The shaft carries a printed pinion between two plates of a knee housing and offers a free end to a future motor. It idles at up to 200 rpm, with sweat and room air around it.

Measure from the middle of the housing, along the shaft. Two ball bearings, 8 × 16 × 5, lie at 10 to 15 mm on either side; their inner rings are 10.6 mm outside. The pinion is 18 mm wide and centred, with a 9.92 mm bore that has one flat, 4 mm from the axis. It is pushed on from the outer end. Outside the housing's face, at 19 mm, there is a cover whose inside lies at 34 mm; the motor's coupling will grip the shaft in that space and needs a flat. Make four a year.

Both bearings must run on one line, so I turn the shaft from bar with both journals in one chucking. They are 8.004 mm, a light press. Stainless 303 cuts easily and resists sweat.

Between the bearings the shaft is 10 mm. That drives the pinion, and its shoulders touch only the inner rings, which are 10.6 mm outside. The pinion's flat is milled from 9 mm inside the middle and runs out at the outer end. So the pinion is pushed on and stops against the last full-round millimetre, centred in the housing.

The motor end steps down to 7 mm, so the outer bearing passes over it freely. It ends at 31 mm, 3 mm short of the cover, and has a flat 2.5 mm from the axis over its last 10 mm. Its edges are broken, to start bearings and coupling without scoring.

The model, in build123d:

```python
"""Pinion shaft."""

from build123d import *

LEAD_IN = 0.5
PINION_BEARING = (8, 10.6, 16, 5)  # 688
STEEL_GRIP = 0.004
PINION_JOURNAL = PINION_BEARING[0] + STEEL_GRIP  # k5
GEAR_T = 18
SHAFT_D, SHAFT_FLAT, STUB_D, STUB_END, STUB_FLAT, STUB_FLAT_L = 10, 4, 7, 31, 2.5, 10
GAP = 20
PLATE_IN = GAP / 2
PINION_SEAT = PLATE_IN + PINION_BEARING[3]
JOURNAL_R = PINION_JOURNAL / 2
SHAFT_OUTER_END = [(SHAFT_D / 2, PLATE_IN - LEAD_IN / 2), (SHAFT_D / 2 - LEAD_IN / 2, PLATE_IN), (JOURNAL_R, PLATE_IN), (JOURNAL_R, PINION_SEAT),
                   (STUB_D / 2, PINION_SEAT + LEAD_IN), (STUB_D / 2, STUB_END - LEAD_IN), (STUB_D / 2 - LEAD_IN, STUB_END)]
SHAFT_INNER_END = [(SHAFT_D / 2, -PLATE_IN), (JOURNAL_R, -PLATE_IN), (JOURNAL_R, -PINION_SEAT + LEAD_IN), (JOURNAL_R - LEAD_IN, -PINION_SEAT)]

with BuildPart() as shaft:
    with BuildSketch(Plane.XZ):
        Polygon((0, -PINION_SEAT), *SHAFT_INNER_END[::-1], *SHAFT_OUTER_END, (0, STUB_END), align=None)
    revolve(axis=Axis.Z)
    with Locations((0, SHAFT_FLAT, -GEAR_T / 2), (0, STUB_FLAT, STUB_END - STUB_FLAT_L)):  # flats for the pinion and for a later motor
        Box(SHAFT_D, SHAFT_D, STUB_END + GEAR_T, align=(Align.CENTER, Align.MIN, Align.MIN), mode=Mode.SUBTRACT)

result = shaft.part
```
